A disposable tip holds up to 10 µL of sample, and is the only thing that touches it. One is packed with each pipette, 20,000 a year. It is pushed by hand on a nozzle 3.1 mm across at the end, widening 0.07 mm per mm for 8 mm, and must seal with about 15 N; a rough user gives 30 N. The standard socket is 3.4 mm across at the mouth.

It is 38 mm long and stands in a rack with 4.0 mm holes at 9 mm pitch, carrying that push. To remove it, a tube with a 4 mm bore and 5.2 mm outside presses on its top face. The user must see the liquid, aim into small vessels and leave no drop behind. It may be autoclaved at 121 °C.

The sample touches only this piece, so it is clear medical PP, moulded round one polished core pin and gated into the rim, away from the liquid.

The socket copies the nozzle's taper from 3.4 mm at the mouth. It touches after 4.3 mm, and a hand seats it about 4.6 mm deep, which stretches it by 0.02 mm and makes the seal.

Below the socket the bore steps down to 1.56 mm and tapers to a 0.34 mm orifice. That cone holds 22 µL, so 10 µL fills only the lowest 19 mm and stays well clear of the nozzle. The end is 0.84 mm across with a 0.25 mm wall, which leaves little face for a drop to cling to.

A collar 4.6 mm across over the top 6 mm gives a shoulder that stands on the 4.0 mm rack hole; below it the body is 3.9 mm. The 6.2 mm rim is wider than the ejecting tube and leaves 2.8 mm to the next tip.

The part in build123d (millimetres):

```python
"""Tip."""

from build123d import *

NOZZLE_L = 8
TAPER = 0.07
TIP_L = 38
TIP_RIM = 6.2
TIP_MOUTH = 3.4
TIP_COLLAR, TIP_COLLAR_H = 4.6, 6  # its shoulder stands on a rack's standard tip hole 10
TIP_BORE = [(TIP_MOUTH / 2, TIP_L), ((TIP_MOUTH - TAPER * NOZZLE_L) / 2, TIP_L - NOZZLE_L), (1.35, 28.4), (0.78, 27.2), (0.17, 0)]


def section(*points):
    """A face to revolve about z, from (radius, height) points."""
    return Face(Wire.make_polygon([(r, 0, z) for r, z in points]))


shoulder = TIP_L - TIP_COLLAR_H
with BuildPart() as tip:
    revolve(section((0.42, 0), (1.15, 27), (1.86, 27.3), (1.93, shoulder), (TIP_COLLAR / 2, shoulder), (2.38, TIP_L - 0.9), (TIP_RIM / 2, TIP_L - 0.7), (TIP_RIM / 2, TIP_L), *TIP_BORE), Axis.Z)

result = tip.part
```
